A small plate on top of a drone's bulkhead backs the arming switch and anchors the front screw of a removable cover. Distances are y from the nose and z from the ground, in mm, all on the centre plane. The bulkhead runs from y 329 to 332; its top is at z 204, and a tenon 14 wide rises from it to z 207.7. The upper shell has a foam pad 30 wide with its underside at z 208, from y 296 to the cover's seam at y 323. The switch, 7 in diameter, stands at y 306 with its lead going down, and a thumb may push it with 50 N. The cover's M3 screw comes down at y 350, in a cup that bears at z 208. The yearly need is 100.

The plate fills the space from z 204 to 208, so it is 4 mm plywood, laser-cut. That thickness also hides the 3.8 mm barrel of a pronged tee nut, pressed in from below at y 350, which gives the cover's screw a steel thread.

It is 30 wide, like the shell's pad, and runs from y 296 to 360, past switch and screw. A slot of 14.3 x 3.3 drops over the bulkhead's tenon and locates it before gluing.

The slot is the weak section, with 15.7 mm of wood left. A push of 50 N at the switch acts 23 mm ahead of the bulkhead: 1,150 N mm on a section modulus of 42 mm³ is 27 MPa. Birch plywood of three plies stands about 60 MPa along its face grain but only about 10 across it, so the plate is cut with its face grain along y. The glued pad keeps the plate from tipping on the bulkhead's 3 mm edge: 50 N on some 770 mm² is 0.07 MPa, which bead foam bears. The switch's body stands on the plate, and only its lead passes the 4.2 mm hole.

The part in CadQuery (millimetres):

```python
"""Bridge plate. On top of the former: it takes the push on the arming switch, and the saddle's front screw.

y runs from the nose; z = 0 is the plate's underside, 204 above the ground.
"""

import cadquery as cq

PLAY = 0.3
PLY = 3
TEE_D = 4.2
SWITCH_AT = (0, 306, 223)
SADDLE_SCREWS = (350, 596)
FORMER_Y = 329
FORMER_TENON = 14
FIREWALL_T = 4
BRIDGE_W = 30
BRIDGE = (296, 360)

plate = (
    cq.Workplane("XY")
    .center(0, sum(BRIDGE) / 2)
    .rect(BRIDGE_W, BRIDGE[1] - BRIDGE[0])
    .extrude(FIREWALL_T)
    .edges("|Z")
    .fillet(5)
)
tenon_slot = (
    cq.Workplane("XY")
    .center(0, FORMER_Y + PLY / 2)
    .rect(FORMER_TENON + PLAY, PLY + PLAY)
    .extrude(FIREWALL_T)
)
screw_holes = (
    cq.Workplane("XY")
    .pushPoints([SWITCH_AT[:2], (0, SADDLE_SCREWS[0])])
    .circle(TEE_D / 2)
    .extrude(FIREWALL_T)
)

result = plate.cut(tenon_slot).cut(screw_holes)
```
